Design the hub that carries an encoder's code disc on a motor shaft at up to 3000 rpm. Datum: the large end of the shaft's taper, z toward the free end, sizes in mm.

- Shaft: taper 1 : 10, 11 across at z 0, ending at z 8.5, with an M3 thread 10 deep in its end. A keyway, 2.55 wide, runs 5 in from the end; its floor is 3.9 from the axis.
- Code disc: glass, 39 outside, 14 bore, 1 thick, front face at z 11.5. Its tracks, at radius 17.5, must run true to 0.002.
- Ring magnet: 12 outside, 8 bore, 3 thick, from z 14.5.
- Around it: a fixed floor up to z 1.9, and a circuit board with a 14 hole from z 13.9 to 15.5.

The hub must come off for service and return at the same angle. Quantity: 30,000 a year.

No turned pilot will centre glass to 0.002 mm, so I do not ask it to. The disc's pilot is 13.7 mm in a 14 mm bore; the disc is pushed true by its tracks and then glued to a 22 mm flange.

The hub itself centres on the taper, which has no play. Its bore ends 0.7 mm beyond the shaft, so the taper seats before the floor can touch. An M3 screw through the middle pulls it on. A 2.5 mm dowel, pressed into a cross hole 5.5 mm from the datum, runs in the keyway and fixes the angle.

It is turned from 6061-T6 bar, light and quick to cut. Beyond the disc it narrows to a 10 mm step and a 7.94 mm nose, which take the magnet with room for glue; the 12 mm magnet clears the board's 14 mm hole. The nose runs on 3 mm past the magnet as a grip. The sleeve, 20 mm across, starts at z 2.5, clear of the fixed floor.

A 1 : 10 taper holds itself: its flank slopes 0.05 against a friction of about 0.15, so with the screw out it still grips with (0.15 - 0.05) / (0.15 + 0.05), half of the screw's pull. An M3 screw at 1 N m pulls about 1.7 kN, which leaves some 0.8 kN, far too much for fingers on a 3 mm grip. So the through hole is tapped M4 over its whole length. The M3 screw still passes. It has a stainless washer, 7 mm across, under its head, because the thread's countersunk mouth is 4.7 mm across and would leave the 5.5 mm head a rim of only 0.4 mm.

For service, an M3 set screw 10 mm long goes in through the hub and fills the shaft's thread, flush with the end. An M4 screw 20 mm long then pushes the hub off against it, at about 0.2 x 4 mm x 0.8 kN = 0.6 N m. The set screw comes out before the hub returns.

The model, in OpenSCAD:

```openscad
// Encoder hub. The datum, the large end of the shaft's taper, lies at z = 99 here.

$fn = 96;
eps = 0.01;

LEAD = 0.5;  // lead-in chamfer of bores and spigots
POINT = 140;  // degrees, point of the drills
DOWEL_TIGHT = 0.02;
REAM_STOCK = 0.2;
REAM_ROOM = 1;
STUB_D = 11;
STUB_TAPER = 0.1;
STUB_FROM = 99;
PEG_D = 2.5;
PEG_LENGTH = 6;
HUB_FROM = 101.5;
HUB_FLOOR = 108.2;
HUB_SLEEVE_D = 20;
HUB_FLANGE_D = 22;
HUB_FLANGE_T = 2;
HUB_JACK_M = 4;  // M4 thread that pushes the hub off, and its countersink; drilled 3.3, drawn at its full 4
HUB_JACK_SINK = 0.35;
HUB_PEG_AT = 104.5;
DISC_AT = 110.5;
DISC_BORE = 14;
DISC_T = 1;
DISC_PLAY = 0.3;
GLUE_PLAY = 0.06;
COUNT_MAGNET = [8, 12, 3];
COUNT_MAGNET_AT = 113.5;
HUB_STEP_D = 10;
HUB_GRIP = 3;
HUB_TO = COUNT_MAGNET_AT + COUNT_MAGNET[2] + HUB_GRIP;

// A half section revolved about Z, from corners [diameter, z].
module revolved(corners) {
    rotate_extrude()
        polygon([for (c = corners) [c[0] / 2, c[1]]]);
}

// What a blind reamed hole takes away, along +Z from its countersunk mouth.
module reamed(d, depth) {
    core = round((d - REAM_STOCK) * 10) / 10;
    bottom = depth + REAM_ROOM;
    revolved([
        [0, -eps], [d + LEAD, -eps], [d + LEAD, 0], [d, LEAD / 2], [d, depth],
        [core, depth], [core, bottom], [0, bottom + core / 2 / tan(POINT / 2)]
    ]);
}

// Diameter of the encoder hub's seat.
function taper(z) = STUB_D - (z - STUB_FROM) * STUB_TAPER;

// The hub's outside from its nose to its mouth, as [diameter, z]: grip and magnet's seat, step, the disc's pilot, flange, sleeve.
function hub_outline() =
    let (
        nose = COUNT_MAGNET[0] - GLUE_PLAY,
        pilot = DISC_BORE - DISC_PLAY,
        top = DISC_AT + DISC_T
    )
    [
        [nose - 0.6, HUB_TO], [nose, HUB_TO - 0.3], [nose, COUNT_MAGNET_AT],
        [HUB_STEP_D, COUNT_MAGNET_AT], [HUB_STEP_D, top],
        [pilot - 0.4, top], [pilot, top - 0.2], [pilot, DISC_AT],
        [HUB_FLANGE_D, DISC_AT], [HUB_FLANGE_D, DISC_AT - HUB_FLANGE_T],
        [HUB_SLEEVE_D, DISC_AT - HUB_FLANGE_T], [HUB_SLEEVE_D, HUB_FROM]
    ];

// The taper from its mouth to its floor, which stays clear of the shaft's end.
function hub_bore() =
    let (mouth = taper(HUB_FROM + LEAD))
    [
        [mouth + 2 * LEAD, HUB_FROM], [mouth, HUB_FROM + LEAD],
        [taper(HUB_FLOOR), HUB_FLOOR], [HUB_JACK_M, HUB_FLOOR]
    ];

module hub() {
    difference() {
        revolved(concat(
            [[HUB_JACK_M, HUB_TO - HUB_JACK_SINK], [HUB_JACK_M + 2 * HUB_JACK_SINK, HUB_TO]],
            hub_outline(),
            hub_bore()
        ));
        translate([0, HUB_SLEEVE_D / 2, HUB_PEG_AT])
            rotate([90, 0, 0])
                reamed(PEG_D - DOWEL_TIGHT, PEG_LENGTH);
    }
}

hub();
```
